This is the pressure body of a DN100 butterfly valve, clamped between pipe flanges with an air actuator on top. Heights are measured up the stem from the pipe's axis.

- Flange faces are 52 mm apart. M16 bolts on 180 or 190.5 mm, 22.5° either side of the stem at top and bottom, guide the body.
- A rubber sleeve needs a 122 mm bore and a recess 133 mm across, 5 mm deep, in each face.
- Three bushes, 20 mm outside, span -86.5 to -61.5, 61.5 to 86.5 and 122.7 to 147.7. The stem ends at -88.
- The stem's O-ring needs 22 mm diameter from 147.7 to 151. Above it go 30 mm washers and a circlip groove, 31.4 x 1.3 mm, at 154.4.
- The actuator sits at 161: four M8 x 25 bolts from below on 70 mm, at 45°, and a recess 55 x 3 mm. Torque reaches 93 N m.
- Test pressure is 24 bar, in wet surroundings.
- 3,000 a year.

The body takes pressure, bolt-up and actuator torque, so I choose ductile iron, sand cast. The parting runs through the ears at mid-width; walls have at least 1.5° draft and the fitting faces 2 mm stock.

The ring is 149 mm across. Beside the sleeve's recess about 7.3 mm remains: 2.4 MPa x 66.5 / 7.3 = 22 MPa at test.

Four ears have slots 24 mm wide, which pass M16 bolts on both circles. They only guide; the flanges clamp the ring.

The neck is 33 mm across, leaving 6.5 mm round its bushes. One 20 mm bore from the top serves all three and stops at -90 inside a boss that ends at -108, so the bottom has no leak path. The top flange is 12 mm thick, and its underside is milled to give the bolt heads a flat seat. Its rims and those of the pipe faces are broken 0.5 mm before the epoxy coat.

The model, in build123d:

```python
"""Body. The pipe runs along z and the stem up y; the origin is on the pipe's axis, at mid-width."""

from math import radians, tan
from build123d import *

CUT, KEEP = Mode.SUBTRACT, Mode.INTERSECT
UNDER = (Align.CENTER, Align.CENTER, Align.MAX)
DRAFT = 1.5
EDGE_BREAK = 0.5  # on the body's cut rims
LEAD_IN = 30
SEAL_LEAD = 1


def corners(x, y):
    return [(x, y), (-x, y), (-x, -y), (x, -y)]


FACE_TO_FACE, RING_D, SAND_STOCK = 52, 149, 2  # wafer DN100, EN 558 series 20
BOSS_END, BOSS_D, NECK_D, NECK_PAD = 108, 32, 33, (24, 111, 17.5)  # the name pads: width, end, height
FLANGE_TOP, FLANGE_D, FLANGE_T, UNDERCUT_D = 161, 90, 12, 46
F07, F07_RECESS = corners(*polar(35, 45)), (55, 3)  # ISO 5211 F07, bolted at all four holes
FLANGE = Plane((0, FLANGE_TOP, 0), (1, 0, 0), (0, 1, 0))
EAR_ANGLE, EAR_W, EAR_T, EAR_SLOT, EAR_RADII = 22.5, 39, 9, 24, (88, 94)  # M16 bolts on 180 (PN16) to 190.5 (class 150)
SIDE_PAD = (1.5, 60)
SEAT_D = 122
SEAT_LIP_D = 133
SEAT_LIP = 5
STEM_FOOT = -88
CLIP_ROOM, CLIP_FLOOR, GLAND = 30, 151, (22, 3.3)  # a circlip in the neck holds the stem's own down, so the stem can't blow out
NECK_GROOVE = (31.4, CLIP_FLOOR + 3.4, 1.3)
BUSH_D = 20
BUSH_BORE_END = STEM_FOOT - 2


def holes(plane, places, d, depth):
    with Locations(plane), Locations(*places):
        Cylinder(d / 2, depth, align=UNDER, mode=CUT)


def revolved(points, axis=Axis.Z, mode=Mode.ADD):
    """Revolves (radius, height) points; a third number rounds that corner."""
    with BuildSketch(Plane.XZ if axis == Axis.Z else Plane.XY) as half:
        add(outline(points))
    revolve(half.sketch, axis, mode=mode)


def outline(points):
    with BuildSketch() as sketch:
        Polygon(*[p[:2] for p in points], align=None)
        for x, y, r in (p for p in points if len(p) == 3):
            fillet(sketch.vertices().sort_by_distance((x, y, 0))[0], r)
    face = sketch.face()
    return face if face.normal_at().Z > 0 else -face


def lead_in(plane, d, length):
    """Eases an O-ring into the mouth of its bore."""
    with Locations(plane):
        Cone(d / 2, d / 2 + length * tan(radians(LEAD_IN)), length, align=UNDER, mode=CUT)


def body_casting():
    half = FACE_TO_FACE / 2 + SAND_STOCK
    ears = [90 + s * EAR_ANGLE + turn for s in (-1, 1) for turn in (0, 180)]
    with BuildPart() as part:
        with BuildSketch():
            for a in ears:
                with Locations(Rot(0, 0, a)):
                    SlotCenterPoint((RING_D / 2, 0), (EAR_RADII[1], 0), EAR_W)
            Rectangle(2 * polar(EAR_RADII[1], EAR_ANGLE)[1], 2 * (BOSS_END - 5))
        extrude(amount=EAR_T / 2, taper=3)
        with BuildSketch():
            for a in ears:
                with Locations(Rot(0, 0, a)):
                    SlotCenterPoint((sum(EAR_RADII) / 2, 0), (EAR_RADII[1], 0), EAR_SLOT)
        extrude(amount=EAR_T / 2, taper=-3, mode=CUT)
        fillet(part.faces().sort_by(Axis.Z)[-1].edges(), 2)
        with BuildSketch():
            Circle(RING_D / 2 + SIDE_PAD[0])
            Rectangle(2 * RING_D, SIDE_PAD[1], mode=KEEP)
            Circle(RING_D / 2)
        extrude(amount=half, taper=DRAFT)
        mirror(about=Plane.XY)
        under, ridge = FLANGE_TOP - FLANGE_T, FLANGE_TOP + SAND_STOCK + 1.2
        revolved([(0, -BOSS_END), (BOSS_D / 2, 0.5 - BOSS_END, 3), (BOSS_D / 2, 0), (NECK_D / 2, 0),
                  (NECK_D / 2, under - 3, 4), (FLANGE_D / 2, under - 1.5), (FLANGE_D / 2, ridge + 1), (0, ridge + 1)], Axis.Y)
        fillet([e for e in part.edges().filter_by(GeomType.BSPLINE) if abs(e.center().X) < 1 and abs(e.center().Z) > EAR_T], 4)
        with BuildSketch() as pad:
            RectangleRounded(*NECK_PAD[:2], 2, align=(Align.CENTER, Align.MIN))
        for s in (-1, 1):
            extrude(pad.sketch, s * NECK_PAD[2], taper=DRAFT)
            fillet(part.faces().filter_by(Plane.XY).sort_by_distance((0, NECK_PAD[1] - 10, s * NECK_PAD[2]))[0].edges().filter_by_position(Axis.Y, RING_D / 2 + 8, NECK_PAD[1]), 0.8)
            split(bisect_by=Plane((0, ridge, 0), z_dir=(0, -1, -s * tan(radians(DRAFT)))))
        r = SEAT_D / 2 - SAND_STOCK
        revolved([(0, -half), (r, -half), (r - 1, 0), (r, half), (0, half)], mode=CUT)
    return part.part


with BuildPart() as part:
    add(body_casting())
    for s in (-1, 1):
        face = Plane((0, 0, s * (FACE_TO_FACE / 2 + SAND_STOCK)), z_dir=(0, 0, s))
        holes(face, [(0, 0)], RING_D + 10, SAND_STOCK)
        holes(face, [(0, 0)], SEAT_LIP_D, SAND_STOCK + SEAT_LIP)
    Hole(SEAT_D / 2)
    holes(FLANGE.offset(5), [(0, 0)], FLANGE_D + 2, 5)
    under = FLANGE_TOP - FLANGE_T
    revolved([(UNDERCUT_D / 2, under), (FLANGE_D, under), (FLANGE_D, under - 5), (UNDERCUT_D / 2, under - 5)], Axis.Y, CUT)
    for plane in (FLANGE, FLANGE.offset(-FLANGE_T), Plane.XY.offset(FACE_TO_FACE / 2), Plane.XY.offset(-FACE_TO_FACE / 2)):
        face = min(part.faces().filter_by(plane), key=lambda f: abs(plane.to_local_coords(f.center()).Z))
        chamfer(face.outer_wire().edges(), EDGE_BREAK)
    holes(FLANGE, [(0, 0)], *F07_RECESS)
    holes(FLANGE, [(0, 0)], CLIP_ROOM, FLANGE_TOP - CLIP_FLOOR)
    holes(FLANGE.offset(CLIP_FLOOR - FLANGE_TOP), [(0, 0)], *GLAND)
    lead_in(FLANGE.offset(CLIP_FLOOR - FLANGE_TOP), GLAND[0], SEAL_LEAD)
    d, start, width = NECK_GROOVE
    holes(FLANGE.offset(start + width - FLANGE_TOP), [(0, 0)], d, width)
    holes(FLANGE, [(0, 0)], BUSH_D, FLANGE_TOP - BUSH_BORE_END)
    holes(FLANGE, F07, 9, FLANGE_T)

result = part.part
```
